Sixty times a year we need a belt pulley that drives the middle one of three nested shafts in a robot's forearm. It runs 1:1 with a motor pulley of 36 teeth, 8M profile, at up to 25 Nm and 2,975 rpm. All distances run forward from a plate's front face. Two 50 × 72 × 12 bearings carry the pulley, one in the plate from -12 to 0 mm, the other in a larger wheel from 26 to 38 mm; that wheel's rear face is at 26. The 20 mm belt runs from 3 to 23 mm. The driven tube, 35 mm with 33 involute teeth of module 1 and 20° pressure angle, starts at 47 mm and slides endwise. Round it, a bore of 56.5 mm is free up to another tube's end at 73 mm. A 32 mm coupling turns inside, as far as 45 mm.

The pulley spans two bearings with its belt between them, so the 546 N of peak belt force (25 Nm at 45.8 mm) never hangs on one side. Both journals are 50.012 mm, for a tight inner ring, and are ground in one holding. Shoulders of 56 mm locate the rings.

The 36 teeth make it 90.3 mm across. One 97 mm flange at the front edge keeps the belt off the neighbouring wheel, 1 mm away.

Inside, a 36 mm bore leaves 2 mm round the coupling. It narrows at 46 mm to the splined hub, which ends at 71 mm and so takes 24 mm of the tube's teeth. The hub is 47 mm outside, which leaves 6 mm of wall over the spline and stays clear of the parts round it.

Journals and spline want steel, so it is turned from C45, with milled grooves and a broached spline.

CAD program (CadQuery, mm):

```python
"""Shaft pulley. z runs forward along its axis; the plate's front face, from which the brief measures, is at z = -205."""

import math
import cadquery as cq

SNUG = 0.012  # interference of a bearing's tight ring: on a k5 journal, in an N7 seat
SPLINE_PLAY = 0.03  # between the flanks of a sliding spline


def polar(radius, angle):
    return radius * math.cos(math.radians(angle)), radius * math.sin(math.radians(angle))


def turned(start, outside, bore, edge):
    """A round piece from z = start: outside and bore as steps (diameter, to z), every edge broken."""

    def stairs(steps):
        return [point for (d, z), before in zip(steps, [start] + [z for _, z in steps]) for point in ((d / 2, before), (d / 2, z))]

    sharp = [cq.Vector(*p) for p in stairs(outside) + stairs(bore)[::-1]]
    broken = []
    for before, point, after in zip(sharp[-1:] + sharp, sharp, sharp[1:] + sharp[:1]):
        size = min(edge, (point - before).Length / 2.5, (after - point).Length / 2.5)
        if (point - before).cross(after - point).z > 0:
            broken += [point + (before - point).normalized() * size, point + (after - point).normalized() * size]
        else:
            broken.append(point)
    points = [(round(p.x, 3), round(p.y, 3)) for p in broken]
    return cq.Workplane("XZ").polyline(points).close().revolve(360, (0, 0, 0), (0, 1, 0))


def journal(bearing):
    return bearing[0] + SNUG


def spline_section(plane, module, teeth, backlash):
    """Involute teeth of 20 degrees, one of them on +x, seen along the axis."""
    pressure = math.radians(20)
    pitch_r = module * teeth / 2
    root, tip = pitch_r - 1.25 * module, pitch_r + module
    foot, step = pitch_r * math.cos(pressure), 360 / teeth  # the flanks begin on the base circle

    def involute(a):
        return math.tan(a) - a

    def half_angle(r):
        """Half a tooth's thickness at radius r, in degrees."""
        return math.degrees((math.pi * module / 2 - backlash) / (2 * pitch_r) + involute(pressure) - involute(math.acos(min(foot / r, 1))))

    flank = [(r, half_angle(r)) for r in (foot + (tip - foot) * (k / 4) ** 2 for k in range(5))]
    spread = flank[0][1] + math.degrees(module / 4 / root)  # under the base circle, the hob leaves a fillet
    fillet_r, fillet_angle = root + (foot - root) / 3, (2 * flank[0][1] + spread) / 3

    wire = plane.moveTo(*polar(root, -spread))
    for middle in (step * k for k in range(teeth)):
        rising, falling = ([polar(r, middle + side * half) for r, half in flank] for side in (-1, 1))
        wire = (
            wire.threePointArc(polar(fillet_r, middle - fillet_angle), rising[0])
            .spline(rising[1:], includeCurrent=True)
            .lineTo(*falling[-1])
            .spline(falling[-2::-1], includeCurrent=True)
            .threePointArc(polar(fillet_r, middle + fillet_angle), polar(root, middle + spread))
            .lineTo(*polar(root, middle + step - spread))
        )
    return wire.close()


ARM_REAR = -205
BELT_PITCH = 8
PITCH_LINE = 0.686
GROOVE_R, GROOVE_DEPTH, GROOVE_TIP, GROOVE_FLARE = 2.7, 3.6, 0.9, 0.05  # its groove: round bottom, flared flanks, round tips
DRIVE_TEETH = 36
DRIVE_D = round(DRIVE_TEETH * BELT_PITCH / math.pi - 2 * PITCH_LINE, 2)
WHEEL4_X = -179
DRIVE_FLANGE = 97
DRIVE_BELT_X = -202
PULLEY_BEARING = (50, 72, 12)
SHAFT4 = (60, 50)
SHAFT5 = (35, 25)
SHAFT5_X = -158
SPLINE5 = (1, 33, 0.08)  # module, teeth, backlash
SPLINE_ENGAGED = 24
SPLINE5_BORE = 31.5

start, end = ARM_REAR - PULLEY_BEARING[2], SHAFT5_X + SPLINE_ENGAGED
low, high = DRIVE_BELT_X - 1, WHEEL4_X - 2.5

blank = turned(
    start,
    [
        (journal(PULLEY_BEARING), ARM_REAR),
        (PULLEY_BEARING[0] + 6, low),
        (DRIVE_D, high),
        (DRIVE_FLANGE, WHEEL4_X - 1),
        (PULLEY_BEARING[0] + 6, WHEEL4_X),
        (journal(PULLEY_BEARING), WHEEL4_X + PULLEY_BEARING[2] + 1),
        (SHAFT4[1] - 3, end),
    ],
    [(SHAFT5[0] + 1, SHAFT5_X - 1), (SPLINE5_BORE, end)],
    1,
)


def groove(d):
    """A belt groove on the +x side of a pulley; it closes in the air outside the tips."""
    across = GROOVE_R + GROOVE_TIP + GROOVE_FLARE
    tip = math.sqrt((d / 2 - GROOVE_TIP + GROOVE_FLARE) ** 2 - across**2)
    bottom = d / 2 - GROOVE_DEPTH + GROOVE_R
    air = d / 2 + 1
    # direction square to the flank, from the centre of the round bottom
    lean = math.degrees(math.atan2(across, tip - bottom) + math.acos((GROOVE_R + GROOVE_TIP) / math.hypot(tip - bottom, across)))
    x0, y0 = polar(GROOVE_R, lean)
    x1, y1 = polar(GROOVE_TIP, lean - 180)
    xm, ym = polar(GROOVE_TIP, (lean - 180) / 2)
    return (
        cq.Workplane("XY", origin=(0, 0, low))
        .moveTo(air, -across)
        .lineTo(tip + GROOVE_TIP, -across)
        .threePointArc((tip + xm, -across - ym), (tip + x1, -across - y1))
        .lineTo(bottom + x0, -y0)
        .threePointArc((bottom - GROOVE_R, 0), (bottom + x0, y0))
        .lineTo(tip + x1, across + y1)
        .threePointArc((tip + xm, across + ym), (tip + GROOVE_TIP, across))
        .lineTo(air, across)
        .close()
        .extrude(high - low)
    )


belt_groove = groove(DRIVE_D).val()
grooves = cq.Workplane("XY").polarArray(0, 0, 360, DRIVE_TEETH).eachpoint(lambda loc: belt_groove.moved(loc))

# the section that the hub is broached to
module, teeth, backlash = SPLINE5
broached = spline_section(cq.Workplane("XY", origin=(0, 0, start - 1)), module, teeth, backlash - SPLINE_PLAY).extrude(end - start + 2)

result = blank.cut(grooves).cut(broached)
```
